We need the block that slides along a sampler's arm and carries its upright post. Datum: arm axis (x right, z up); the block's rear face (y, forward).

- Arm: 25.4, painted. Rails of plain PET on both sides reach x ±16 and are 6.3 high; they alone guide the block.
- Drive: a fin inside the arm ends at z 11, with M4 threads at x 0, y 7 and 18. Screws come from above through 6 mm bushings, 9 long under their flanges.
- Post: 11 diameter, at x 23.5, y 13, upright for good. A slider comes down it to z 20.
- Below, at z -10: a guide plate, M3 at x 19.5 and 27.5, y 21.5.
- Rear: a flag 1 thick and 8 wide at x 28.5, z 0.

A hand may push the post sideways with 60 N, 211 above the axis. It rides over open samples: dilute acid, no metal. 800 a year.

PET stands the acid and mills cleanly. But the rails are plain PET too, and a plastic that runs dry on itself sticks and wears: before the block is made, its stock must change to bearing-grade PET with solid lubricant. The bore is 26, so the arm never touches. The rail ways are 6.5 high, 0.1 clear above and below. The underside is open, because the arm hangs lower than the block.

The hand sets the section: 60 x 0.211 = 12.7 N m, or 440 N on each rail at 14.4 from the axis. The bridge over the arm then carries 6.3 N m. It is 7 thick, and the two bushing holes leave 13 of the block's 25 length: about 60 MPa against plain PET's 80, or about 75 for the bearing grade.

The post is pressed 22 deep into a 10.91 hole, 0.09 tight, and keeps its full diameter. Keeping it close to the arm leaves only 1.9 of wall to the rail's way; a test must show that this holds. The flag sits in a 1.2 slit, held by a set screw from below.

The model, in build123d:

```python
"""Y block. x and z from the arm's axis; y runs to the rear, and the block's rear face is at y = -2.5."""

import math
from build123d import *

FLAG_X = 29
ARM_D = 25.4
RAIL_OUT = 16
RAIL_H = 6.3
Y_NUT_THREAD = 14.29
BLOCK_LEFT, BLOCK_RIGHT, BLOCK_LOW, BLOCK_TOP, BLOCK_REAR, BLOCK_FRONT, BLOCK_ROUND = -19.5, 32.5, -10, 20, -2.5, -27.5, 4
BLOCK_MOUTH, SLIDE_PLAY, PAINT_ROOM = 22, 0.3, 0.3
THUMB_Y = (-9.5, -20.5)
BUSHING_D = 6
FLAG_T = 1
FLAG_GRIP = 6
FLAG_SCREW = (FLAG_X - 0.5, BLOCK_REAR - 3.5)
POST_X, POST_Y, POST_D = 23.5, -15.5, 11
PRESS = 0.09  # interference of fits in plastics
POST_SEAT = POST_D - PRESS
POST_DEPTH = 22
GUIDE_SCREWS = [(POST_X + x, POST_Y - 8.5) for x in (-4, 4)]
PITCH = {3: 0.5, 4: 0.7, 5: 0.8, 6: 1, 8: 1, 12: 1, Y_NUT_THREAD: 1.411}
Z = Vector(0, 0, 1)
UP = (Align.CENTER, Align.CENTER, Align.MIN)


def core(m):
    """The stock drill for a thread."""
    return round((m - PITCH[m]) * 20) / 20


def facing(at, way, x_way=None):
    """The place at a point whose z runs along way."""
    return Location(Plane(Vector(at), x_dir=x_way, z_dir=way))


def front(y):
    """Sketch plane (x, z) at y; it faces the front."""
    return Plane.XZ.offset(-y)


def box(x0, x1, y0, y1, z0, z1, mode=Mode.ADD):
    with Locations(((x0 + x1) / 2, (y0 + y1) / 2, (z0 + z1) / 2)):
        Box(abs(x1 - x0), abs(y1 - y0), abs(z1 - z0), mode=mode)


def rectangle(u0, u1, v0, v1, radius=0, mode=Mode.ADD):
    with Locations(((u0 + u1) / 2, (v0 + v1) / 2)):
        RectangleRounded(u1 - u0, v1 - v0, radius, mode=mode) if radius else Rectangle(u1 - u0, v1 - v0, mode=mode)


def rod(at, way, d, length, mode=Mode.ADD):
    with Locations(facing(at, way)):
        Cylinder(d / 2, length, align=UP, mode=mode)


def drill(points, way, d, depth):
    for at in points:
        rod(at, way, d, depth, Mode.SUBTRACT)


def tap(rows):
    """Tapped holes: (mouths, way in, thread, depth, blind). A blind one is drilled two pitches further."""
    for points, way, m, depth, blind in rows:
        drill(points, way, m, depth)
        if blind:
            drill(points, way, core(m), depth + 2 * PITCH[m])


def corners(sketch, *points):
    return [v for v in sketch.vertices() if any(math.dist((v.X, v.Y), p) < 0.01 for p in points)]


BLOCK_TAPS = [([(x, y, BLOCK_LOW) for x, y in GUIDE_SCREWS], Z, 3, 8, True), ([(*FLAG_SCREW, BLOCK_LOW)], Z, 3, 0.4 - BLOCK_LOW, True)]
BLOCK_BORE, RAIL_WAY, RAIL_WAY_H, FLAG_SLIT = ARM_D + SLIDE_PLAY + PAINT_ROOM, RAIL_OUT + SLIDE_PLAY / 2, RAIL_H + 0.2, FLAG_T + 0.2

with BuildPart() as block:
    with BuildSketch(front(BLOCK_REAR)):
        rectangle(BLOCK_LEFT, BLOCK_RIGHT, BLOCK_LOW, BLOCK_TOP, 1)
        Circle(BLOCK_BORE / 2, mode=Mode.SUBTRACT)
        Rectangle(2 * RAIL_WAY, RAIL_WAY_H, mode=Mode.SUBTRACT)
        rectangle(-BLOCK_MOUTH / 2, BLOCK_MOUTH / 2, BLOCK_LOW, 0, mode=Mode.SUBTRACT)
    extrude(amount=BLOCK_REAR - BLOCK_FRONT)
    with BuildSketch(Plane.XY.offset(BLOCK_LOW)) as plan:
        rectangle(BLOCK_LEFT, BLOCK_RIGHT, BLOCK_FRONT, BLOCK_REAR)
        fillet(corners(plan, (BLOCK_RIGHT, BLOCK_FRONT)), BLOCK_ROUND)
    extrude(amount=BLOCK_TOP - BLOCK_LOW, mode=Mode.INTERSECT)
    drill([(POST_X, POST_Y, BLOCK_TOP)], -Z, POST_SEAT, POST_DEPTH)
    chamfer(block.edges(Select.LAST).filter_by(GeomType.CIRCLE).group_by(Axis.Z)[-1], 0.3)
    drill([(0, y, BLOCK_TOP) for y in THUMB_Y], -Z, BUSHING_D, BLOCK_TOP)
    box(0, BLOCK_RIGHT, BLOCK_REAR - FLAG_GRIP, BLOCK_REAR, -FLAG_SLIT / 2, FLAG_SLIT / 2, Mode.SUBTRACT)
    tap(BLOCK_TAPS)

result = block.part
```
